Two rotors of a ducted quadcopter turn clockwise, seen from above, and need this propeller to blow air downward. It hangs under a motor cap, whose flat face is the datum. The cap offers a 1.5 mm centring spigot, 3.5 mm long, and two M2 threads 5 mm apart; M2 x 6 screws come from below and need 2 mm of thread. The duct round the blades has a bore of 53 mm. On 14.8 V the motor should settle near 62,000 rpm at about 12 mN m, and must stay below 14 mN m. Thrust wanted is at least 1.55 N. The blades may touch grass or a curtain. The maker's moulding needs about 1 mm of wall to fill, and 4,000 are wanted a year.

Thin twisted blades in thousands call for injection moulding, and polycarbonate bends before it breaks. The diameter is 51 mm, 1 mm clear of the duct on each side. Five blades with a pitch of 30 mm should hold the torque near 12 mN m and give about 1.9 N, both to be tested.

Speed loads the roots. A blade of about 0.15 g at 15 mm radius pulls with some 95 N at 62,000 rpm. So the blade thickens from 1.05 mm near the tip to over 2 mm at the hub, where it also flares, and the stress stays near 13 MPa.

The moulding limit keeps the blades thicker than air would like. A round nose and a 1 mm bevel down to a 0.2 mm tail recover part of that loss.

The hub is 9.2 mm across and 4 mm tall, with a 1.52 mm bore. The blades are turned so that none stands straight over a screw hole.

CAD program (CadQuery, mm):

```python
"""Propeller CW. Up is +z; the motor cap's flat face, where the hub's top sits, is at z = 19.1."""

from math import comb, exp, pi, radians, tan
import cadquery as cq

CAP_Z = 19.1
PROP_SCREW_X = 2.5
PROP_D, BLADES, HUB_D, HUB_H, HUB_DRAFT, HUB_BORE, HUB_SCREW_D = 51, 5, 9.2, 4, 0.6, 1.52, 2.1
PROP_Z = CAP_Z - HUB_H
BLADE_FROM, BLADE_TO, BLADE_SECTIONS = 3.7, 25.8, 18
BLADE_WIDTH, BLADE_SWEEP = (4.4, 5, 6.6, 7.4, 7, 4), (0, 0.2, 0.6, 0.8, 0.3, -1)  # Bezier curves, from root to tip
BLADE_THICK, BLADE_KNEE = (2, 1.3, 1.1, 1.05, 1.05, 1.05), (1.6, 1.1, 1, 1, 1, 1)  # at the crest, and where nose and tail begin; PC fills no wall under 1
BLADE_NOSE, BLADE_CREST, BLADE_BEVEL, BLADE_TAIL = 1, 0.4, 1, 0.2  # an elliptic nose, the crest's share of the chord, and the bevel down to a thin tail
ROOT_FLARE, ROOT_FLARE_L = (0.6, 0, 0.4, 0.3), 1.2  # what the root gains in width, sweep, crest and knee as it blends into the hub
BLADE_PITCH, BLADE_CAMBER = 30, 0.03  # the pitch holds full throttle under the motor's peak current
BLADE_EASE = 9.5  # within this radius the twist eases off, so that the root stays on the hub
BLADE_Z, BLADE_START = PROP_Z + HUB_H / 2, 18  # no blade stands straight over a screw hole
PROP_SCREWS = [(PROP_SCREW_X, 0), (-PROP_SCREW_X, 0)]


def blade_row(share):
    """Radius, width, sweep, and thickness at crest and knee of the blade, so far from root to tip."""
    out = (BLADE_TO - BLADE_FROM) * share
    bezier = lambda values: sum(comb(len(values) - 1, k) * share**k * (1 - share) ** (len(values) - 1 - k) * value for k, value in enumerate(values))
    return BLADE_FROM + out, *[bezier(values) + gain * exp(-out / ROOT_FLARE_L) for values, gain in zip((BLADE_WIDTH, BLADE_SWEEP, BLADE_THICK, BLADE_KNEE), ROOT_FLARE)]


BLADE_ROWS = [blade_row(k / (BLADE_SECTIONS - 1)) for k in range(BLADE_SECTIONS)]


def camber_point(row, share):
    """A point of a blade's camber line as (radius, y, z), so far along the chord from the nose."""
    radius, width, sweep_by, *_ = row
    rise = width * BLADE_PITCH / (2 * pi * (radius**4 + BLADE_EASE**4) ** 0.25)
    return cq.Vector(radius, sweep_by + width * (0.5 - share), BLADE_Z + rise * (0.5 - share) + 4 * BLADE_CAMBER * width * share * (1 - share))


def blade_section(row):
    """An aerofoil with a round nose and a bevelled tail. Its thickness is laid off along the mould's pull."""
    _, width, _, thick, knee = row
    nose = camber_point(row, 0)
    stretch = (nose - camber_point(row, 1)).Length / width
    stations = [(BLADE_NOSE / width, knee), (BLADE_CREST, thick), (1 - BLADE_BEVEL / width, knee), (1, BLADE_TAIL)]
    upper, lower = ([camber_point(row, share) + cq.Vector(0, 0, side * stretch * t / 2) for share, t in stations] for side in (1, -1))
    edges = []
    for side, points in ((1, upper), (-1, lower)):
        back = cq.Edge.makeSpline(points[:3])
        front = cq.Edge.makeBezier([nose, nose + cq.Vector(0, 0, side * knee * 0.3), points[0] - back.tangentAt(0) * (BLADE_NOSE / 2), points[0]])
        edges += [front, back, cq.Edge.makeLine(points[2], points[3])]
    edges.append(cq.Edge.makeLine(lower[-1], upper[-1]))
    return cq.Wire.assembleEdges(edges)


def make_propeller_ccw():
    """Turns anticlockwise seen from above, and blows downward."""
    blade = cq.Workplane(obj=cq.Solid.makeLoft([blade_section(row) for row in BLADE_ROWS]))
    blade = blade.intersect(cq.Workplane("XY").circle(PROP_D / 2).extrude(CAP_Z, both=True))

    hub = cq.Solid.makeCone(HUB_D / 2, HUB_D / 2 - HUB_H * tan(radians(HUB_DRAFT)), HUB_H, cq.Vector(0, 0, PROP_Z))
    propeller = cq.Workplane(obj=hub).rotate((0, 0, 0), (0, 0, 1), BLADE_START + 180 / BLADES)
    for k in range(BLADES):
        propeller = propeller.union(blade.rotate((0, 0, 0), (0, 0, 1), BLADE_START + k * 360 / BLADES))

    bore = cq.Workplane("XY").circle(HUB_BORE / 2).extrude(2 * CAP_Z)
    screws = cq.Workplane("XY").pushPoints(PROP_SCREWS).circle(HUB_SCREW_D / 2).extrude(2 * CAP_Z)
    return propeller.cut(bore).cut(screws)


result = make_propeller_ccw().mirror("XZ")
```
